The worm that tilts a welding torch stands upright in an aluminium gearbox. It goes in from below, and this part closes the hole behind it, guides its lower end and sets its end play.

With heights measured up from the gearbox's underside:
- the hole is threaded M14 x 1 for 10 mm;
- the worm's lower journal is 5.96 mm in diameter and runs from 1 to 8 mm;
- its thrust shoulder, 7.8 mm across, is at 8 mm.

Requirements:
- end play adjustable to 0.04 mm at assembly, then fixed;
- thrust of up to 500 N downward, turned by hand in grease;
- adjustable from below with a common tool, standing out no more than 4 mm.

400 a year are needed.

End play of 0.04 mm is easier to set than to machine, so the plug is a screw: one turn of the M14 x 1 thread moves it 1 mm, and 15° moves it 0.04 mm. Thread locker then holds it.

It is turned from C360 brass, which runs well against a steel journal. Thread and 6 mm bore are cut in one chucking, so the worm stays in line. The outside is nickel-plated.

The threaded body is 8 mm long, so its inner face meets the shoulder with its lower end flush with the gearbox. Outside the bore's chamfer, the shoulder bears on a ring from 6.6 to 7.8 mm, about 13.6 mm². At 500 N that is 37 MPa, acceptable for slow turning by hand.

A 10 mm nose stands 2 mm out below and has a 1.6 mm slot for a screwdriver.

The model, in CadQuery:

```python
"""Worm plug."""

import cadquery as cq

LEAD_IN = 0.3  # chamfer at the mouth of a reamed bore
JOURNAL = 6
PLUG_D = 14

PLUG_L, PLUG_NOSE, PLUG_SLOT = 8, (10, 2), 1.6
PLUG_OUTLINE = [(PLUG_NOSE[0], -PLUG_NOSE[1]), (PLUG_NOSE[0], 0), (PLUG_D - 1.4, 0), (PLUG_D, 0.7), (PLUG_D, PLUG_L - 0.7), (PLUG_D - 1.4, PLUG_L)]


def half_section(outline):
    """The sketch that is revolved about z, from (diameter, z) points."""
    points = [(0, outline[0][1]), *outline, (0, outline[-1][1])]
    return cq.Workplane("XZ").polyline([(d / 2, z) for d, z in points]).close()


plug = (
    half_section(PLUG_OUTLINE)
    .revolve(360, (0, 0), (0, 1))
    .faces(">Z")
    .workplane(origin=(0, 0, PLUG_L))
    .hole(JOURNAL)
    .faces(">Z")
    .edges(cq.selectors.RadiusNthSelector(0))
    .chamfer(LEAD_IN)
)

slot = (
    cq.Workplane("XY", origin=(0, 0, -PLUG_NOSE[1]))
    .box(PLUG_SLOT, PLUG_D, PLUG_NOSE[1] - 0.5, centered=(True, True, False))
)

result = plug.cut(slot)
```
